Users press keys on the curved ABS front cover of a bench instrument. The cover is held at its two sides, 530 mm apart, and its middle must not sink when it is pressed. A small support is wanted between the cover and the floor plate at the centre line.

- It stands on the floor plate's flat top face.
- It is fixed to the inside of the cover, which is a vertical cylinder of 375 mm radius there.
- The cover's keypad hollow passes overhead, so nothing may rise more than 18 mm over the floor plate.
- It comes away with the cover, and so must not be fixed to the plate.
- Load: 50 N downward.
- Quantity: 600 a year.

The load is small: 50 N on a 20 x 20 mm foot is 0.13 MPa. What matters is a good bond to the cover and a flat base. ABS bonds to the ABS skin with solvent cement, and a length sawn from 20 mm square bar needs no further work.

The face against the cover stays flat. Over a width of 20 mm the 375 mm arc bows by only 10²/(2 x 375) = 0.13 mm, which the cement fills, so shaping it to the curve would gain nothing.

It is 15 mm high. That gives a bonded face of 20 x 15 mm and leaves 3 mm below the limit under the keypad's hollow. There is no hole or thread, because the foot only rests on the plate and lifts off with the cover.

The model, in build123d:

```python
"""Fascia foot."""

from build123d import *

BLOCK_W = 20
FOOT_H = 15
ORIGIN = (Location(),)


def block(x, y, z, at=ORIGIN, mode=Mode.ADD):
    """A box over three ranges; a single number is a width about the middle."""
    x, y, z = [(-v / 2, v / 2) if isinstance(v, (int, float)) else sorted(v) for v in (x, y, z)]
    with Locations(*[p * Pos(x[0], y[0], z[0]) for p in at]):
        Box(x[1] - x[0], y[1] - y[0], z[1] - z[0], align=Align.MIN, mode=mode)


with BuildPart() as part:
    block(BLOCK_W, BLOCK_W, (0, FOOT_H))

result = part.part
```
